Inside a mains toaster, this part must stop a 60 N pull on the cord from reaching the connections. The cord is 6.5 mm over its PVC sheath. It lies on a plastic deck, across a ridge 0.3 mm high, and passes between two bosses 6 mm in diameter. The bosses stand 13 mm apart and 4 mm above the deck, and take 2.9 mm thread-forming screws. The clamp sits on the bosses. It is a warm, dry place, and 100,000 are needed a year.

Bosses 4 mm high would leave 3.7 mm over the ridge, far too little for a 6.5 mm cord. A round groove 1.5 mm deep in the clamp's underside brings that to 5.2 mm, so the sheath is squeezed by 1.3 mm when the screws are home. The bosses stop the clamp there, whoever tightens it.

With friction of 0.3 on two faces, holding 60 N takes 60 / (2 x 0.3) = 100 N of squeeze. Across the 13 mm between screws, the 7 x 4 mm section above the groove then sees about 17 MPa. Nylon 6 carries that and stays stiffer than polypropylene. Whether the sheath really gives 100 N is for a pull test.

The body is 20 x 7 x 5.5 mm with 3.2 mm holes. It is moulded flat, and the core forms the groove.

CAD program (CadQuery, mm):

```python
"""Cord clamp."""

import cadquery as cq

DRAFT = 1
CLEAR = 3.2
CORD_D = 6.5
CLAMP_PITCH = 13
CLAMP_H = 5.5
CLAMP_GROOVE = 1.5

cord = (
    cq.Workplane("XZ", origin=(0, 0, CLAMP_GROOVE - CORD_D / 2))
    .circle(CORD_D / 2)
    .extrude(5, both=True)
)

result = (
    cq.Workplane("XY")
    .slot2D(CLAMP_PITCH + 7, 7)
    .extrude(CLAMP_H, taper=DRAFT)
    .faces(">Z")
    .workplane(origin=(0, 0, 0))
    .rarray(CLAMP_PITCH, 1, 2, 1)
    .hole(CLEAR)
    .cut(cord)
)
```
